Behind the rear arms of a camera drone, its two body plates run on with an 8 mm gap and nothing between them, yet four M3 screws have to pull them together there to carry a circuit board. This piece keeps the gap: the screws form a 30.5 mm square centred 62.75 mm behind the craft's centre, and the lower plate is 39.4 mm wide and ends 82.5 mm behind that centre. It carries little besides the screws' clamping, must keep its thickness in a closed vehicle at 60 °C, and is needed 300 times a year.

The job is to hold four screw positions 8 mm apart in height, so only the material around the screws matters. A U-shaped frame does this: a pad at each screw, side rails 3.7 mm wide, and a thin bar across the back that keeps both sides together as one piece. The middle stays open.

PETG is chosen over PLA because it stays firm at 60 °C. It is printed flat with the holes upright, so the faces under clamping are the first and last layers and lie parallel. At 300 a year this needs no mould.

The outline keeps within the lower plate's greatest width and length. Holes are 3.5 mm, which allows for a printed bore closing up, and keep at least 2 mm of wall. Plastic under steady clamping can creep, so the screws' tightness should be checked after hot storage.

The part in build123d (millimetres):

```python
"""Tail insert."""

from math import dist
from build123d import *

ARM_T = 8
CORNER_R = 2
M3_CLEAR = 3.2
PRINT_PLAY = 0.3  # added to a printed hole
STACK = 30.5  # standard controller pattern
TAIL_STACK_Y = -62.75
TAIL_INSERT_HALF = [(9, -79.2), (12, -82.5), (19.7, -82.5, 4), (19.7, -43.5, 3), (11.5, -43.5, 3), (11.5, -50), (16, -54), (16, -71), (11, -76)]
SIDES = (1, -1)


def flipped(corners):
    """The mirror image about the centre line."""
    return [(-x, *rest) for x, *rest in corners]


def both(*spots):
    """Each spot, right and left."""
    return [(side * x, *rest) for x, *rest in spots for side in SIDES]


def whole(half):
    return half + flipped([corner for corner in half[::-1] if corner[0]])


def square(pitch, y=0):
    return both((pitch / 2, y + pitch / 2), (pitch / 2, y - pitch / 2))


def profile(corners, radius=0, plane=Plane.XY):
    """A face through the corners, each rounded by its own radius or the common one."""
    radii = {corner[:2]: corner[2] if len(corner) > 2 else radius for corner in corners}
    with BuildSketch(plane) as sketch:
        Polygon(*radii, align=None)
        for r in sorted(set(radii.values()) - {0}):
            fillet([v for v in sketch.vertices() if any(radii[spot] == r and dist(spot, (v.X, v.Y)) < 1e-4 for spot in radii)], r)
    return sketch.sketch


TAIL_SCREWS = square(STACK, TAIL_STACK_Y)

with BuildPart() as insert:
    extrude(profile(whole(TAIL_INSERT_HALF), CORNER_R), ARM_T)
    with Locations(*TAIL_SCREWS):
        Hole((M3_CLEAR + PRINT_PLAY) / 2)

result = insert.part
```
